People test a 480 V breaker by pressing a button in its face, which pushes a lever deep inside the case. Measured back from the face, the guide is a hole 22 mm long, open below, that widens from 6.2 mm at the face to 6.6 mm inside; the lever's surface waits 42.6 mm down, tilts by 7 degrees as it gives way by 1.7 mm, and a spring behind it pushes back, so that 7 to 12 N trip the breaker. The button must not fall out or be pulled out from the front, must keep fingers insulated from what lies inside, and goes in from behind before the case is shut; 2,000 a year.

The button is a long insulating rod. I mould it in BMC, the glass-filled polyester used for breaker cases, which doesn't soften in a warm one. The mould parts along the axis, so a rod with a collar and a round end comes out without slides.

The shank is 6 mm, which leaves 0.2 mm of play where the guide is narrowest. Its inner end is a ball of the same diameter, because the lever tilts under it and a flat end would ride on its rim. Overall it is 46 mm long and stands 3.5 mm out of the face. After 1.7 mm of travel 1.8 mm still stand out, so a fingertip reaches the end of the stroke before it meets the case.

A collar 8.5 mm in diameter and 2 mm thick sits just under the guide. It stops the button against the lever's spring and keeps it from being pulled out. The outer edge is rounded by 1 mm.

CAD program (CadQuery, mm):

```python
"""Trip button. Presses the trip bar's lever, whose spring brings it back.

Z = 0 is the middle of the round end, and Z points out of the breaker's face.
FACE, PARTING and BUTTON_GUIDE are heights from the back of the case.
"""

from math import cos, radians, tan
import cadquery as cq

DRAFT = 1
FACE = 107  # the breaker's face
PARTING = 62
PHASE = 50.8
TRIP_BAR_AT = cq.Vector(73, PARTING)
LEVER_T = 5
BUTTON_AT, BUTTON, BUTTON_COLLAR, BUTTON_GUIDE, BUTTON_PROUD = (PHASE, 87), 6, (8.5, 2), 85, 3.5  # push to trip


def button_height(angle):
    """The middle of the trip button's round end, as it lies on the trip bar's lever."""
    slope = radians(angle + DRAFT / 2)
    return TRIP_BAR_AT.y + (LEVER_T + BUTTON) / 2 / cos(slope) - (BUTTON_AT[1] - TRIP_BAR_AT.x) * tan(slope)


BUTTON_TIP = button_height(0)

collar, high = BUTTON_COLLAR
button = (
    cq.Workplane("XY")
    .circle(BUTTON / 2)
    .extrude(FACE + BUTTON_PROUD - BUTTON_TIP)
    .faces(">Z")
    .edges()
    .fillet(1)
    .union(cq.Workplane("XY").sphere(BUTTON / 2))
    .union(
        cq.Workplane("XY", origin=(0, 0, BUTTON_GUIDE - BUTTON_TIP))
        .circle(collar / 2)
        .extrude(-high)
    )
)

result = button
```
